A spur gear is held on the end of its shaft by an M6 countersunk screw, and this part passes the screw's force to the gear. Two are used per tool holder, so 600 a year.

Take the gear's end face as zero. The gear has a recess 23 mm in diameter and 2.5 mm deep; in its floor is a 13 mm square hole. The shaft ends 0.3 mm below that floor, and its tapped hole opens with an 8.4 mm countersink. The screw head is a 90 degree cone, 13.44 mm across and 3.72 mm high. Nothing may stand above zero, because a wall follows 0.5 mm away. The clamping force is about 6.5 kN, and the gear turns at up to 6,000 rpm in grease.

The screw head is 3.72 mm high and the recess only 2.5 mm deep, so the cone has to reach through the washer into the shaft's countersink. That fixes the hole: where the cone leaves the washer it is 8.44 mm across, so the bore is 9 mm instead of a normal M6 clearance hole. The countersink opens to 13.44 mm and puts the head flush.

The outside is 22 mm, 0.5 mm clear of the recess all round. Outside the square hole about 210 mm² of contact remains, so 6.5 kN presses with 31 MPa. The thickness of 2.5 mm fills the recess exactly.

It is turned from 42CrMo4 bar in one set-up, with the countersink cut in the same holding as the outside, and tumbled to remove burrs.

The part in build123d (millimetres):

```python
"""End washer."""

from build123d import *

END_WASHER_D = 22
END_WASHER_T = 2.5
END_WASHER_BORE = 9
END_SCREW_HEAD_D = 13.44


def land(d, start, end, first=0, last=0):
    """A cylinder in an outline, with the chamfers at its start and its end."""
    return [(d, start, first), (d, end, last)]


def chamfered(outline):
    """The points of an outline with its chamfers worked in."""
    points = []
    for i, (d, z, *size) in enumerate(outline):
        corner = Vector(d / 2, z)
        if any(size):
            neighbours = outline[i - 1], outline[(i + 1) % len(outline)]
            points += [corner + (Vector(n[0] / 2, n[1]) - corner).normalized() * size[0] for n in neighbours]
        else:
            points.append(corner)
    return [(p.X, p.Y) for p in points]


def half_section(outside, inside=()):
    """Sketch to revolve about z. Both outlines run the same way; without an inside the piece is solid."""
    inside = inside or [(0, outside[0][1]), (0, outside[-1][1])]
    with BuildSketch(Plane.XZ) as sketch:
        Polygon(*chamfered([*outside, *reversed(inside)]), align=None)
    return sketch.sketch


WASHER_OUTSIDE = land(END_WASHER_D, -END_WASHER_T, 0, 0, 0.3)
WASHER_INSIDE = land(END_WASHER_BORE, -END_WASHER_T, 0, 0, (END_SCREW_HEAD_D - END_WASHER_BORE) / 2)

with BuildPart() as washer:
    revolve(half_section(WASHER_OUTSIDE, WASHER_INSIDE), Axis.Z)

result = washer.part
```
